A robot's torso rests on this arm, which a servo behind it turns about the hip's roll axis. Take that axis and the arm's servo-side face as datum. On that side sits a metal horn: a 10 mm hub, and a blade 1.8 mm thick that tapers from 7 mm wide at the axis to 5 mm at 11.5 mm, with a round end; an M3 screw with a 6 mm head, 1.3 mm high, holds it from the far side. The torso's cross piece is on the far side too: its end face lies 4.2 mm from the datum face, centred 26 mm from the axis, with a hole for a 2 mm screw between two pockets 9.4 mm apart. The pockets are 3.85 × 2.85 mm at the mouth, 2.3 mm deep and tapered 8 degrees. Another servo's case stands 6.2 mm from the datum face. The joint must have no play at 1.1 N m. Four a year, indoors.

The horn and the cross piece lie on opposite faces, so this arm takes its torque on one side and hands it on at the other. I make it in sintered PA12, lying flat, so the walls of the horn's seat stand upright.

The seat is 1.8 mm deep and 0.2 mm narrower than the blade, which removes play; round the hub it is 0.2 mm wider. The 15 mm boss is 4.2 mm thick, with the M3 screw's head sunk flush, well clear of the next servo.

The arm between is 3.6 mm thick, and a pad brings its foot up to 4.2 mm to meet the cross piece. Two lugs, 4 × 3 mm and tapered 8 degrees, wedge into the pockets as the screw is tightened. At 1.1 N m each takes 117 N, about 10 MPa in shear. The screw enters from the servo side, 26 mm up, with its head partly sunk.

The model, in CadQuery:

```python
"""Roll drive arm: the roll axis along z, the servo-side face on z = 0, the foot toward -y. The horn lies on that face, the cross piece on the other."""

import cadquery as cq

HORN_THICK, HORN_REACH, HORN_ROOT, HORN_TIP = 1.8, 11.5, 7, 5  # the servo's stock single-arm horn, sunk in each drive arm
CLEAR_D = 2.3
HEAD_SEAT_D = 4.2
PILOT_PLAY, LEAD_IN = 0.2, 0.4  # of printed seats
HORN_GRIP = 0.2
BASE_THICK = 7
LUG_SIZE, LUG_CORNER, LUG_PITCH, LUG_LENGTH, LUG_TAPER = (4, 3), 0.9, 9.4, 1.8, 8  # a pair carries the stall torque; the screw between them wedges them home
ROLL_ARM = 26
ARM_BOSS_D, ARM_BOSS_THICK, ARM_THICK, ARM_WAIST, ARM_EDGE = 15, 4.2, 3.6, 12.4, 1.2
ARM_HUB_D, ARM_SEAT, ARM_BEVEL = 10, 2.8, 2.4
HORN_SEAT, HORN_SCREW_HOLE, HORN_RECESS_D = 2.9, 3.2, 6.8


def horn(play=0.0, grip=0.0):
    """The horn's hub and its blade, toward -y. Its seat has play round the hub, and grips the blade."""
    root, tip = (HORN_ROOT - grip) / 2, (HORN_TIP - grip) / 2
    blade = (
        cq.Workplane("XY")
        .moveTo(root, 0)
        .lineTo(tip, -HORN_REACH)
        .threePointArc((0, -HORN_REACH - tip), (-tip, -HORN_REACH))
        .lineTo(-root, 0)
        .close()
        .extrude(HORN_THICK)
    )
    return blade.union(cq.Workplane("XY").circle((ARM_HUB_D + play) / 2).extrude(HORN_THICK))


def lug():
    outline = cq.Sketch().rect(*LUG_SIZE).vertices().fillet(LUG_CORNER).reset()
    return (
        cq.Workplane("XY")
        .placeSketch(outline)
        .extrude(LUG_LENGTH, taper=LUG_TAPER)
        .faces(">Z")
        .edges()
        .chamfer(0.3)
    )


length = ROLL_ARM

end, boss, waist = -length - BASE_THICK / 2, ARM_BOSS_D / 2, ARM_WAIST / 2
foot = ARM_BOSS_THICK
edge = [(waist, 0), (waist, -length + 7), (boss, -length + 3), (boss, end + ARM_BEVEL), (boss - ARM_BEVEL, end)]

arm = (
    cq.Workplane("XY")
    .polyline([(-x, y) for x, y in edge] + edge[::-1])
    .close()
    .extrude(ARM_THICK)
    .union(cq.Workplane("XY").circle(boss - 0.2).extrude(ARM_THICK))
)
arm = arm.edges("|Z").filter(lambda e: -length + 2 < e.Center().y < -1).fillet(6)
arm = arm.edges("|Z").filter(lambda e: end - 1 < e.Center().y < end + ARM_BEVEL + 0.1).fillet(2)
arm = arm.faces(">Z").edges().fillet(ARM_EDGE)

arm = arm.union(cq.Workplane("XY").cylinder(ARM_BOSS_THICK, boss, centered=(True, True, False)))
arm = arm.faces(">Z").edges().fillet(ARM_EDGE)

# a pad as high as the boss bears on the cross piece
pad = (
    cq.Workplane("XY", origin=(0, -length, 0))
    .rect(ARM_BOSS_D - 0.8, BASE_THICK - 1.4)
    .extrude(foot)
    .edges("|Z")
    .fillet(2.2)
)
arm = arm.union(pad)

arm = arm.cut(horn(PILOT_PLAY, HORN_GRIP))
rim = [e for wire in arm.faces("<Z").val().innerWires() for e in wire.Edges()]
arm = arm.newObject(rim).chamfer(LEAD_IN)

arm = (
    arm.faces(">Z")
    .workplane(origin=(0, 0, 0))
    .cboreHole(HORN_SCREW_HOLE, HORN_RECESS_D, ARM_BOSS_THICK - HORN_SEAT)
)
arm = (
    arm.faces("<Z")
    .workplane(origin=(0, -length, 0))
    .cboreHole(CLEAR_D, HEAD_SEAT_D, foot - ARM_SEAT)
)

for x in (-LUG_PITCH / 2, LUG_PITCH / 2):
    arm = arm.union(lug().translate((x, -length, foot)))

result = arm
```
